The idle side of a tilting optical head runs in a matched pair of angular contact bearings, 12 × 21 × 5 mm, set face to face in an aluminium housing. This part must press their outer rings against the housing's far shoulder, which preloads the pair, and hold them against up to 640 N along the axis during launch. Measured from the pair's near face, the housing ends 3 mm out, and a turning flange passes 3.4 mm out. The housing's mouth is threaded M23 × 0.5 over its outer 2 mm, with a relief behind. The outer rings offer a flat land from 18.4 to 21 mm across; the inner rings, 14.9 mm across, and a 14.5 mm shaft turn inside. Vacuum, -20 to 50 °C; two a year.

A threaded ring does this in the 3 mm there is. The preload is ground into the matched pair, so the ring is simply tightened until the outer rings are clamped firmly together against the shoulder. It is 3 mm thick, so it ends flush with the housing and leaves the turning flange its 0.4 mm.

The 18.5 mm bore keeps the ring on the outer rings' land and 1.8 mm clear of the inner ones. The land it presses is 78 mm², so 640 N adds only 8 MPa. Two slots, 3.2 mm wide and 1 mm deep, take a pin spanner from the open side, and 2 mm of ring stays under them. Chamfers of 0.3 mm start the fine thread.

Launch vibration could unscrew a bare ring, which loses the preload, and after 0.8 of a turn it has moved 0.4 mm and rubs on the flange. So epoxy locks it. Once the ring is tight, the outer end of each slot is wiped free of grease and filled with a stiff, low-outgassing epoxy, against the housing's thread and below flush. The inner ends stay empty, so that none runs into the bearings. It cures before the shaft goes in, because the flange then covers the slots.

I turn and thread it from 303 stainless bar, which cuts a clean 0.5 mm pitch, then slot and passivate it.

CAD program (build123d, mm):

```python
"""Idler retainer. Clamps the outer rings of the idle bearings, which preloads them."""

from build123d import *

RETAINER_THREAD = 46
SPANNER_W, SPANNER_DEEP = 3.2, 1.5
IDLER_Z = -8
IDLER_LIP = 18.5
IDLER_THREAD = 23
IDLER_SPANNER = 1
IDLER_NOSE_Z = -5
CUT = Mode.SUBTRACT


def polygon(points):
    """A face with these corners, looking up whichever way they run."""
    area = sum(a[0] * b[1] - b[0] * a[1] for a, b in zip(points, [*points[1:], points[0]]))
    return Face(Wire.make_polygon(points if area > 0 else points[::-1]))


def turned(section):
    """Revolves a half section of (diameter, z) corners about z."""
    revolve(Plane.XZ * polygon([(d / 2, z) for d, z in section]), Axis.Z)


def slab(x, y, z, mode=Mode.ADD):
    """A block between two values on each axis."""
    with Locations((sum(x) / 2, sum(y) / 2, sum(z) / 2)):
        Box(abs(x[1] - x[0]), abs(y[1] - y[0]), abs(z[1] - z[0]), mode=mode)


def across(half):
    return (-half, half)


def spanner_slots(z, way, deep=SPANNER_DEEP):
    slab(across(RETAINER_THREAD), across(SPANNER_W / 2), (z, z - way * deep), CUT)


thick = IDLER_NOSE_Z - IDLER_Z
with BuildPart() as ring:
    turned([(IDLER_LIP, 0), (IDLER_THREAD - 0.6, 0), (IDLER_THREAD, 0.3), (IDLER_THREAD, thick - 0.3), (IDLER_THREAD - 0.6, thick), (IDLER_LIP, thick)])
    spanner_slots(thick, 1, IDLER_SPANNER)  # epoxy in their outer ends locks the tightened ring

result = ring.part
```
